We need a cross wall for an oval muffler, 3,000 a year. It stands 122 mm from the left end and shuts off a resonance chamber, so leaks past it should be small. Water must still get by along the bottom.

The shell is 274 x 134 inside, noses 54 radius, crowns 325.5, in 1.0 sheet; the wall goes in from the right-hand end. Measured from the middle of the oval, at mid-height: an outlet tube, 45.8 outside, passes 77 to the rear and must slide as it heats. A tuning tube, 35 outside, passes 12 to the rear and is fixed here at its middle. An inlet bracket is spot welded to the right-hand face, centred 68 to the front and 7 down, and pulls along it with up to 190 N. Gas reaches 600 °C.

A flat plate would have only its edge to hold by, so this is a drawn dish in 1.2 aluminised DC01. Its rim is 16 high, with nearly 12 of that straight, enough for arc spot welds through the shell. The rim is 0.08 larger than the shell's inside, so it presses in and seals fairly well. The rounded edge leads on the way in.

Both tubes get drawn collars, 7 high, which guide them better than a sheet edge. The outlet's collar has a 46.0 bore, 0.2 over the tube, so the tube can slide with little leakage. The tuning tube's has 35.4, a slip fit for welding. All inside radii are 3 mm, which suits the draw, and the two collars still leave about 16 mm of flat between them.

At the lowest point a notch 4 wide and 3 high runs through the rim for the water. I keep it that small because it is also a second opening into the resonance chamber.

The part in CadQuery (millimetres):

```python
"""Left baffle, lying on its left-hand face: x points to the rear, y up and z to the muffler's right-hand end."""

from math import atan2, cos, degrees, radians, sin, sqrt
import cadquery as cq


def crown(width, height, nose_r):
    """An oval of four tangent arcs: the radius of its flat sides, and half the angle of a nose."""
    reach = width / 2 - nose_r
    radius = (reach**2 + (height / 2) ** 2 - nose_r**2) / (height - 2 * nose_r)
    return radius, degrees(atan2(radius - height / 2, reach))


WIDTH = 276
HEIGHT = 136
NOSE_R = 55
SHELL_T = 1
BAFFLE_T = 1.2
DRAW_R, COLLAR_H = 3, 7  # inside radius of the pressings and height of their collars
SLIP = 0.4  # play of what slips together before welding
SLIDE = 0.2  # play of a tube that slides in a collar as it grows with heat
TIGHT = 0.08  # a baffle's rim is this much larger than the shell's inside
RIM_H = 16
NOTCH_W, NOTCH_H = 4, 3  # lets condensate past a baffle
OUTLET_Y, TAIL_D = 77, 42.4
OUTLET_T = 1.5
OUTLET_D = TAIL_D + SLIP + 2 * OUTLET_T
PASS_Y = 12
TUNER_D = 35
OUTLET_COLLAR = (OUTLET_Y, OUTLET_D + SLIDE)
TUNER_COLLAR = (PASS_Y, TUNER_D + SLIP)


def oval(grow=0, z=0, width=WIDTH, height=HEIGHT, nose_r=NOSE_R):
    """The shell's outside section, grown all round."""
    angle = radians(crown(width, height, nose_r)[1])
    x = width / 2 - nose_r + (nose_r + grow) * cos(angle)
    y = (nose_r + grow) * sin(angle)
    return (
        cq.Workplane("XY", origin=(0, 0, z))
        .moveTo(x, y)
        .threePointArc((0, height / 2 + grow), (-x, y))
        .threePointArc((-width / 2 - grow, 0), (-x, -y))
        .threePointArc((0, -height / 2 - grow), (x, -y))
        .threePointArc((width / 2 + grow, 0), (x, y))
        .close()
    )


def flange(y, bore, t):
    """A collar drawn up out of a panel, round a tube."""
    inner = bore / 2
    root = inner + t + DRAW_R
    bend_z = t + DRAW_R
    top = t + COLLAR_H
    outside, inside = (DRAW_R + t) / sqrt(2), DRAW_R / sqrt(2)
    return (
        cq.Workplane("XZ", origin=(y, 0, 0))
        .moveTo(root, 0)
        .threePointArc((root - outside, bend_z - outside), (inner, bend_z))
        .lineTo(inner, top)
        .lineTo(inner + t, top)
        .lineTo(inner + t, bend_z)
        .threePointArc((root - inside, bend_z - inside), (root, t))
        .close()
        .revolve(360, (0, 0), (0, 1))
    )


def dish(t, height, collars, tight=0):
    """An oval panel, its outer face on z = 0, with a rim that fits the shell and a collar for each tube (place, bore)."""
    gap = SHELL_T - tight / 2
    hollow = oval(-gap - t, z=t).extrude(height - t).faces("<Z").edges().fillet(DRAW_R)
    pressing = oval(-gap).extrude(height).faces("<Z").edges().fillet(DRAW_R + t).cut(hollow)
    for y, bore in collars:
        root = bore / 2 + t + DRAW_R
        opening = cq.Workplane("XY", origin=(y, 0, 0)).circle(root).extrude(t)
        pressing = pressing.cut(opening).union(flange(y, bore, t))
    return pressing


notch = (
    cq.Workplane("XY", origin=(0, SHELL_T - HEIGHT / 2, 0))
    .slot2D(2 * NOTCH_H, NOTCH_W, 90)
    .extrude(RIM_H)
)

plate = dish(BAFFLE_T, RIM_H, [OUTLET_COLLAR, TUNER_COLLAR], TIGHT).cut(notch)

result = plate
```
